This is the top of an outrunner motor's rotor: it joins the magnet ring to the propeller and should also move cooling air. We build 800 a year.

Heights are from the motor's mounting face.
- A steel ring, 84 mm outside and 81 inside, ends at 26.5 mm and is to be bonded on. The magnets inside it end at 24 mm.
- The coils reach 26 mm, between radii of 27 and 35.5 mm.
- The upper bearing (12 x 24 x 6) has its top at 25 mm; only its inner ring turns. The fixed carrier round it ends at the same height, out to 24 mm radius.
- The shaft is 12.03 mm where it is pressed in, with a head 15 mm across and 1.8 mm high on top.
- The propeller hub sits at 35 mm on four M3 screws on a 23 mm circle, which enter 6.5 mm. Under it the heads of two blade pins, 11 mm across and at 38 mm radius, hang down to 33.5 mm.

It turns at up to 5,000 rpm with 125 N of upward thrust and 4 N m. Air enters from below, through the coils; spray falls from above.

Torque runs from the ring to the hub through this piece, and everything must run true. So it is turned from aluminium 6061-T6 in two chuckings, then milled and anodised.

A spigot 2.2 mm deep, with 0.05 mm of play, centres the ring. Less the fan's slots it offers about 300 mm² of glue. 4 N m at 40.5 mm radius is 99 N, or 0.3 MPa.

The shaft's bore is 8 mm long. The shaft's head lies in a counterbore above it, so thrust pulls against metal and not only on the press fit. A 15.5 mm nose meets the bearing's inner ring alone.

The top stays closed, 3 mm thick, to keep spray out. Beneath it twelve slots, 8 mm wide, cut the rim into vanes. They open 3.5 mm high above the ring and throw air outward, which draws more through the coils. The vanes clear the coils by 1 mm.

CAD program (build123d, mm):

```python
"""Bell. Its fan draws air in from below and up through the coils."""

from math import cos, radians, sin
from build123d import *

CAN_D, CAN_HIGH, RING_WALL, RING_Z = 84, 33, 1.5, (4, 26.5)
BEARING_BORE = 12
BEARING_WIDE = 6
BEARING_Z = (6, 19)
CARRIER_HIGH = BEARING_Z[1] + BEARING_WIDE
BELL_Z, BELL_BOSS, BELL_TOP, BELL_SPIGOT, BELL_NOSE, BELL_HUB, BELL_PLAY = 30, 34, 35, 2.2, 15.5, 30, 0.05
FAN_R, FAN_Z, FAN_WIDE, FAN_WAYS = 32, 27, 8, 12  # a radial fan under the bell's closed top
SHAFT_HEAD = 15
HUB_PCD = 23
DOWN = (Align.CENTER, Align.CENTER, Align.MAX)
CUT = Mode.SUBTRACT


def polar(radius, angle):
    return radius * cos(radians(angle)), radius * sin(radians(angle))


def half_section(*corners):
    """Half the section of a round piece about Z, from (radius, z) corners."""
    with BuildSketch(Plane.XZ) as section:
        Polygon(*corners, align=None)
    return section.sketch


SIDES = (0, 90, 180, 270)
HUB_SPOTS = [polar(HUB_PCD / 2, a + 45) for a in SIDES]
RING_BORE = CAN_D - 2 * RING_WALL
BELL_UNDER = [((RING_BORE - BELL_PLAY) / 2 - 0.3, RING_Z[1] - BELL_SPIGOT), ((RING_BORE - BELL_PLAY) / 2, RING_Z[1] - BELL_SPIGOT + 0.3),
              ((RING_BORE - BELL_PLAY) / 2, RING_Z[1]), (CAN_D / 2, RING_Z[1])]
BELL_OVER = [(BELL_BOSS / 2, BELL_TOP), (BELL_BOSS / 2, CAN_HIGH), (CAN_D / 2 - 1.5, CAN_HIGH), (CAN_D / 2, CAN_HIGH - 1.5)]
BELL_HOLLOW = [(0, RING_BORE - 4, CARRIER_HIGH), (BELL_NOSE, RING_BORE - 4, CARRIER_HIGH + 1), (BELL_HUB, RING_BORE - 4, FAN_Z), (BELL_HUB, 2 * FAN_R, BELL_Z)]

# bell, ring and magnets are balanced together to G2.5 with putty in the hollow
low = BELL_UNDER[0][1]
with BuildPart() as bell:
    revolve(half_section((0, BELL_TOP), *BELL_OVER, *BELL_UNDER[::-1], (0, low)), Axis.Z)
    for inner, outer, floor in BELL_HOLLOW:
        revolve(half_section((inner / 2, low), (outer / 2, low), (outer / 2, floor), (inner / 2, floor)), Axis.Z, mode=CUT)
    with Locations((0, 0, BELL_Z)), PolarLocations(CAN_D / 2, FAN_WAYS):
        Box(CAN_D - 2 * FAN_R + FAN_WIDE, FAN_WIDE, BELL_Z - low, align=DOWN, mode=CUT)
    with Locations((0, 0, BELL_TOP)):
        CounterBoreHole(BEARING_BORE / 2, SHAFT_HEAD / 2 + 0.25, BELL_TOP - CAN_HIGH)
    with Locations(*HUB_SPOTS):
        Hole(1.5)

result = bell.part
```
